A metal bellows keeps bearing grease out of a vacuum pump's gas and stops its scroll from spinning. This flange fixes the bellows' rear end to the housing. Heights are from the housing's flat bulkhead.

- Bulkhead: a floor 132 mm across, with six M5 holes every 60° from 0° and a 4 mm dowel at 90°, all on a radius of 46 mm.
- An 82 mm ring stands in the middle; the flange must pass over it.
- Bellows: stainless steel. Its cuff has a 104 mm bore and a 0.75 mm wall, and starts at 9 mm.
- Seal to the bulkhead: an O-ring of 105 × 3 mm.
- Air at 1 bar inside the bellows, vacuum with oxygen and water vapour outside.
- The scroll's walls, 80 mm from the axis, run 0.15 mm apart, so the angular position counts.
- 4,000 a year.

Welding to a stainless bellows calls for a like metal, so the flange is 304. A blank is laser-cut from plate and turned to leave a thin lip on a 6 mm disc.

The lip is 0.9 mm thick, close to the bellows' 0.75 mm, so the cuff's edge and the lip's outer side melt together without the thick disc drawing off the heat. It is 103.8 mm outside, 0.2 mm under the cuff's bore, and reaches 12 mm high, which gives 3 mm of overlap.

The screws lie inside the lip and the O-ring outside it. Screw holes are therefore in air and cannot leak into the vacuum. M5 heads reach a radius of 50.25 mm and clear the lip's 51 mm. The groove is 2.25 mm deep and squeezes the ring by 25%.

The dowel hole is reamed to 4.03 mm. The 5.5 mm screw holes still let the flange swing slightly round the dowel, so its angle must be gauged before tightening.

The part in OpenSCAD (millimetres):

```openscad
// Rear flange.

$fn = 192;

GROOVE_W = 4;
GROOVE_H = 2.25;
STRETCH = 1;
REAR_RING = 105;
RETAINER_D = 82;
BELLOWS_R = 46;
REAR_FLANGE_D = 130;
REAR_FLANGE_T = 6;
REAR_FLANGE_BORE = RETAINER_D + 1.5;  // it passes over the retainer
BELLOWS_ANGLES = [0:60:300];
BELLOWS_DOWEL = 90;
LIP_D = 103.8;
LIP_BORE = 102;
LIP_L = 6;
eps = 0.01;

module ring(d, bore, h) {
    linear_extrude(h)
        difference() {
            circle(d = d);
            circle(d = bore);
        }
}

// open at the bottom face
module ring_groove(bore) {
    translate([0, 0, -eps])
        ring(bore + STRETCH + 2 * GROOVE_W, bore + STRETCH, GROOVE_H + eps);
}

module bellows_hole(d, angle) {
    rotate([0, 0, angle])
        translate([BELLOWS_R, 0, -eps])
            cylinder(d = d, h = REAR_FLANGE_T + 2 * eps);
}

difference() {
    union() {
        ring(REAR_FLANGE_D, REAR_FLANGE_BORE, REAR_FLANGE_T);
        ring(LIP_D, LIP_BORE, REAR_FLANGE_T + LIP_L);
    }
    for (a = BELLOWS_ANGLES)
        bellows_hole(5.5, a);
    ring_groove(REAR_RING);
    bellows_hole(4.03, BELLOWS_DOWEL);
}
```
